- Seals the battery door under a rover's equipment box against spray, mud and dust.
- Datum: centre of the floor's opening; x and y along its sides.
- Floor opening: 242 × 420 mm, corners of 6 mm radius.
- Door: flat, 288 × 442 mm, corners of 8 mm radius.
- Eight steel standoffs, 7.1 mm across, reach 2.5 mm below the floor at x ±134, y ±60 and ±180. The door is clamped hard against them, which fixes the gap.
- The door is slackened and slid 8 mm along y each time the battery comes out. The seal must stay on the floor.
- The door's screws at y ±60 sit in keyholes. Their wide ends, 8.5 mm across, lie 8 mm from the screws toward -y and stay open when the door is shut. The screws at y ±180 sit in round holes.
- The thin floor must not bow between the standoffs.
- Two a year.

Closed-cell foam suits a thin floor: it seals at low pressure and doesn't soak up water. The standoffs set a 2.5 mm gap. I choose 3.5 mm sheet, so the foam is squeezed by 1 mm, or 29%, however hard the screws are tightened.

The ring fills the whole overlap of door and floor. It is 23 mm wide on the long sides, where the standoffs pass through, and 11 mm at the ends.

Holes of 8.5 mm leave 0.7 mm round each standoff, so no foam gets caught under its end. At least 5.7 mm of foam remains between a hole and the outer edge. Water can also come in through the door's keyholes; there the 8.7 mm of foam between the holes and the floor's opening keeps it out.

A laser cuts the ring in one piece from a drawing. It has no corner joints to leak, and two a year would not repay a cutting die. Glue holds it to the floor while the door slides.

The model, in FreeCAD:

```python
"""Door gasket. z = 0 lies on the floor's underside, and z points down."""

import FreeCAD as App
import Part
from FreeCAD import Vector

DOOR = (288, 442, 8)
DOOR_OPENING = (242, 420, 6)
DOOR_HANGERS, DOOR_LOCKS = ([(i * 134, j * y) for i in (-1, 1) for j in (-1, 1)] for y in (60, 180))  # screws in keyholes, and in round holes
DOOR_SCREWS = DOOR_HANGERS + DOOR_LOCKS
KEYHOLE = 8.5
GASKET_T = 3.5


def rounded_plate(width, height, radius):
    plate = Part.makeBox(width, height, GASKET_T, Vector(-width / 2, -height / 2, 0))
    corners = [e for e in plate.Edges if e.BoundBox.ZLength > GASKET_T / 2]
    return plate.makeFillet(radius, corners)


holes = [Part.makeCylinder(KEYHOLE / 2, GASKET_T, Vector(x, y, 0)) for x, y in DOOR_SCREWS]
gasket = rounded_plate(*DOOR).cut([rounded_plate(*DOOR_OPENING)] + holes)

result = gasket
Part.show(result)
```
